This is the first floor panel between two strands of a pallet conveyor, where a 100 kg operator may step in to clear a jam. Each machine has two; we build 40 machines a year.

Measure x from the conveyor's entry end, and heights from the beams' flat tops. The beams start at x = 110 and their inner sides are 420 mm apart. A strip 37 mm wide is free along each beam top, beside the chain guides. In it, flush M5 rivet nuts sit at x = 260 and 540, 18 mm from the beam's inner side. Up to x = 206, steel side plates lie on the beams' inner sides and for most of that length stand above the beam tops; their upper screw heads leave 404 mm between them. The end bar reaches x = 12, and the next panel begins at x = 612. The chains' top is at +28 mm, and pallets slide over at that height. The hall is damp, and shoes are often wet.

Plywood, 12 mm thick and coated, is light to lift out and routs to shape without tooling. Its top lies 16 mm below the pallets. A plain coating is slippery under wet shoes, so the top face has a coarse phenolic film with a pressed wire-mesh pattern. The routed edges and holes are sealed with acrylic edge paint against the damp.

Someone of 100 kg in the middle of the 420 mm span gives 1,000 × 0.42 / 4 = 105 N m. If a 300 mm strip carries that, the stress is about 15 N/mm², which structural plywood stands.

The panel runs from x = 14 to 610, which leaves 2 mm to the end bar and 2 mm to its neighbour. If it began at x = 80, it would leave a hole 68 mm long and 412 mm wide behind the end bar, which can take the front of a shoe. For its first 198 mm it is only 400 mm wide, so it passes between the screw heads with 2 mm on each side. Beyond x = 212 it widens to 486 mm and rests 33 mm deep on each beam. Without a support, 1,000 N at the narrow end's edge would bend it with 198 N m, or 21 N/mm². So that end rests on a steel angle of 25 × 25 × 3 mm, 400 mm long, which is asked of the end bar's designer: welded to the end bar with one leg down and its upper face level with the beam tops. The welds go underneath and at the angle's ends, since a bead on top would lift the panel. From the angle to the wide part is 175 mm, and 1,000 N midway gives 1,000 × 0.175 / 4 = 44 N m, or 5 N/mm². Four countersunk M5 holes hold it, 15 mm in from the wide part's edges, so no head stands up underfoot.

The part in build123d (millimetres):

```python
"""Entry deck. Here x = 0 is its narrow end, at x = 14 on the conveyor; y = 0 is midway between the beams, and z = 0 is its underside, on the beam tops and the end bar's angle.
The wire-mesh film is on the top face; routed edges and holes are sealed."""

import math
from collections import namedtuple
from functools import cache
from build123d import *

X, Y, Z = Vector(1, 0, 0), Vector(0, 1, 0), Vector(0, 0, 1)
SIDES = (-1, 1)
CLEAR = {3: 3.4, 4: 4.5, 5: 5.5, 6: 6.6, 8: 9, 10: 11, 12: 13.5}  # clearance holes, ISO 273
SINK = 2.24  # head of an ISO 10642 screw, in diameters
STRAND = 570
Section = namedtuple("Section", "name start length ties shoes green screws")  # places along a beam are measured from its start
SHORT = Section("Short", 110, 1440, (148, 1280), (1280,), (240, 1200), 3)
LONG = Section("Long", 1595, 3535, (153, 1745, 3335), (1745, 3335), (470, 2440), 5)
BEAM_NOTCH = 72
DECK_T, DECK_IN, DECK_SCREW, DECK_NOTCH = 12, 42, 57, 85
DECKS = {"Entry": (14, 610, (260, 540)), "Middle": (612, 1571, (700, 1050, 1400)), "Long": (1575, 3500, (1800, 2350, 2900, 3420))}  # from, to, screws
CHEEK_SCREW = (190, 268)
PLANES = {"X": (Plane.YZ, 1), "Y": (Plane.XZ, -1), "Z": (Plane.XY, 1)}  # sketches lie in (y, z), (x, z) and (x, y)


def prism(sketch, axis, start, end, mode=Mode.ADD):
    """Extrudes a sketch along an axis."""
    plane, sign = PLANES[axis]
    extrude(plane.offset(sign * min(start, end)) * sketch, amount=abs(end - start), dir=plane.z_dir * sign, mode=mode)


def spot(axis, place, along):
    u, v = place
    return {"X": (along, u, v), "Y": (u, along, v), "Z": (u, v, along)}[axis]


def sunk_holes(axis, places, screw, face, far):
    """Countersunk clearance holes, from one face to the far one."""
    out = {"X": X, "Y": Y, "Z": Z}[axis] * math.copysign(1, face - far)
    with Locations(*[Plane(spot(axis, place, face), z_dir=out) for place in places]):
        CounterSinkHole(CLEAR[screw] / 2, SINK * screw / 2, abs(face - far), 90)


def outline(*corners):
    """A polygon; a third number rounds that corner."""
    with BuildSketch(mode=Mode.PRIVATE) as sketch:
        Polygon(*[corner[:2] for corner in corners], align=None)
        for radius in sorted({corner[2] for corner in corners if len(corner) > 2}):
            fillet([sketch.vertices().sort_by_distance((*corner[:2], 0))[0] for corner in corners if corner[2:] == (radius,)], radius)
    return sketch.sketch


def deck(name):
    start, end, screws = DECKS[name]
    half, inner, r = STRAND / 2 - DECK_IN, STRAND / 2 - DECK_NOTCH, 6
    if name == "Middle":
        notch = SHORT.start + SHORT.length - BEAM_NOTCH - 4
        side = [(start, half), (notch, half), (notch, inner, r), (end, inner)]
    else:
        notch = CHEEK_SCREW[0] + 22 if name == "Entry" else LONG.start + BEAM_NOTCH + 4
        side = [(start, inner), (notch, inner, r), (notch, half), (end, half)]
    with BuildPart() as part:
        prism(outline(*[(x - start, -y, *more) for x, y, *more in side], *[(x - start, y, *more) for x, y, *more in side[::-1]]), "Z", 0, DECK_T)
        sunk_holes("Z", [(x - start, s * (STRAND / 2 - DECK_SCREW)) for x in screws for s in SIDES], 5, DECK_T, 0)
    return part.part


@cache
def make_entry_deck():
    return deck("Entry")


result = make_entry_deck()
```
